Needed 800 times a year, this rotating shell of a drone's outrunner motor joins magnets, shaft and propeller at up to 4,600 rpm, with 18 N m and 380 N of thrust. From the motor's mounting face, the magnets' steel ring, 122.9 mm outside and 119 mm inside, lies from z = 14 to 39; the 15 mm shaft is pressed in from above, its 20 mm head resting at z = 50, and the upper bearing's inner ring, 20.4 mm across, ends at z = 37.5. The propeller's adapter, 44 mm across, sits at z = 50 with four M5 screws on a 32 mm circle; the coils, outside radius 35, reach z = 42, the fixed base's 122 mm rim ends at z = 9, and hot air must get out at the top.

Balance comes first at 4,600 rpm, so the rim, the magnet seat and the shaft bore are turned in one chucking. 6061-T6 is light, and the steel ring carries the magnetic flux, so the shell needn't be steel.

The ring is bonded in a 123 mm bore against a step at z = 39. Outside it 2.5 mm of wall remains, less 0.3 mm in one narrow groove. The centre is 7.5 mm thick for the four M5 threads. A 19 mm boss runs down to the bearing's inner ring, so thrust toward the base passes straight into it.

Farther out the roof is only 4 mm thick and clears the coils by 4 mm. Sixteen notches, 17 mm wide, open its edge, and eight 16 mm holes lie nearer the middle. The spokes between the notches are about 6 mm wide. At 18 N m each carries only 18 / 0.058 / 16 = 19 N.

The skirt ends at z = 10, 1 mm above the base's rim, so that little spray gets in from the side. It doesn't keep the motor dry: water still enters through the open roof, so coils, magnets and bearings must stand wetting.

CAD program (CadQuery, mm):

```python
"""Motor bell."""

import cadquery as cq

MOTOR_D, MOTOR_H, SKIRT_Z, BELL_BORE, BELL_ROOF_Z = 128, 50, 10, 123, 46
SHAFT_D = 15
STATOR_Z = 15.5
STATOR_H = 22
RING_Z = 14
RING_H = 25
RING_BORE = 119
SEAM_Z, SEAM_W, SEAM_DEPTH = 14, 0.7, 0.3
NOTCHES, NOTCH_W, NOTCH_R, NOTCH_Z, BELL_VENTS, BELL_VENT_R, BELL_VENT_D = 16, 17, 54, 43.5, 8, 37, 16
HUB_D = 44
PROP_PCD = 32
STATOR_TOP = STATOR_Z + STATOR_H
BELL_OUTSIDE = [(MOTOR_D / 2 - 0.5, SKIRT_Z), (MOTOR_D / 2, SKIRT_Z + 0.5), (MOTOR_D / 2, MOTOR_H - 1), (MOTOR_D / 2 - 1, MOTOR_H)]
BELL_BORE_LINE = [(SHAFT_D / 2 + 0.4, MOTOR_H), (SHAFT_D / 2 - 0.015, MOTOR_H - 0.4), (SHAFT_D / 2 - 0.015, STATOR_TOP)]
BELL_ROOM = [(9.5, STATOR_TOP), (9.5, 42.5), (HUB_D / 2, 42.5), (HUB_D / 2, BELL_ROOF_Z), (RING_BORE / 2, BELL_ROOF_Z), (RING_BORE / 2, RING_Z + RING_H),
             (BELL_BORE / 2, RING_Z + RING_H), (BELL_BORE / 2, SKIRT_Z + 0.5), (BELL_BORE / 2 + 0.5, SKIRT_Z)]

bell = (
    cq.Workplane("XZ")
    .polyline(BELL_OUTSIDE + BELL_BORE_LINE + BELL_ROOM)
    .close()
    .revolve(360, (0, 0), (0, 1))
)

seam = (
    cq.Workplane("XY", origin=(0, 0, SEAM_Z))
    .circle(MOTOR_D / 2 + 1)
    .circle(MOTOR_D / 2 - SEAM_DEPTH)
    .extrude(SEAM_W)
)

notch = (
    cq.Workplane("XY")
    .rect(20, NOTCH_W)
    .extrude(MOTOR_H)
    .edges("|Z")
    .fillet(4.5)
    .val()
)
notches = (
    cq.Workplane("XY", origin=(0, 0, NOTCH_Z))
    .polarArray(NOTCH_R + 10, 0, 360, NOTCHES)
    .eachpoint(lambda loc: notch.moved(loc), True)
)

vents = (
    cq.Workplane("XY", origin=(0, 0, NOTCH_Z))
    .polarArray(BELL_VENT_R, 0, 360, BELL_VENTS)
    .circle(BELL_VENT_D / 2)
    .extrude(MOTOR_H - NOTCH_Z)
)

prop_holes = (
    cq.Workplane("XY", origin=(0, 0, STATOR_TOP))
    .polarArray(PROP_PCD / 2, 0, 360, 4)
    .circle(5 / 2)
    .extrude(MOTOR_H - STATOR_TOP)
)

result = bell.cut(seam).cut(notches).cut(vents).cut(prop_holes)
```
